- Encloses the screw and piston of an electric actuator and carries the cap that guides the rod.
- Datum: the shoulder of the bearing block, along the axis; mm.
- At 0: the block's neck, M33 x 1, 10 long. At 378: the front cap's neck, the same thread, 10 long.
- Inside: a piston 31.6 diameter slides up to 365.
- Outside: a fork carrier passes 20 from the axis, and cable ties 1 thick need room too.
- Magnetic switches clamped outside must see a magnet in the piston.
- Load: side forces from the rod's guide and its own weight. The screw's thrust goes into the block, not into this part.
- Dust and drips. Annual need: 400.

Thrust passes this part by, so stiffness and room decide it, along with the switches. Carbon steel would screen the piston's magnet. Stainless 304 lets the field through.

Precision tube of 36 x 2 mm fits as bought: its 32 mm bore clears the piston by 0.2 mm all round, and its outside leaves 2 mm to the passing carrier, or 1 mm over a cable tie. No boring or outside turning is needed. The tube is sawn to 378 mm and threaded M33 x 1 inside at both ends, 12 mm deep, so that its end faces close on the shoulders before the 10 mm necks run out of thread. The wall at the threads is 1.5 mm, enough for side load alone. Paint covers the outside, with the threads masked.

CAD program (CadQuery, mm):

```python
"""Rod tube."""

import cadquery as cq

EDGE, MOUTH = 0.5, 0.3  # chamfers on turned edges and seats, and in turned bores
ACT_L = 612
TUBE_D, TUBE_BORE = 36, 32
TUBE_THREAD = 33
THREAD_L = 10
TAPPED_L = THREAD_L + 2
BLOCK_S = 176
BLOCK_L = 57
FRONT_CAP_L = 11
ROD_TUBE_S = BLOCK_S + BLOCK_L - THREAD_L
ROD_TUBE_L = ACT_L - FRONT_CAP_L - ROD_TUBE_S

result = (
    cq.Workplane("XY")
    .circle(TUBE_D / 2)
    .extrude(ROD_TUBE_L)
    .faces("<Z or >Z")
    .edges()
    .chamfer(EDGE)
    .faces(">Z")
    .workplane()
    .hole(TUBE_BORE)
    .faces(">Z")
    .workplane()
    .hole(TUBE_THREAD, TAPPED_L)
    .faces("<Z")
    .workplane()
    .hole(TUBE_THREAD, TAPPED_L)
    .faces("<Z or >Z")
    .edges(cq.selectors.RadiusNthSelector(0))
    .chamfer(MOUTH)
)
```
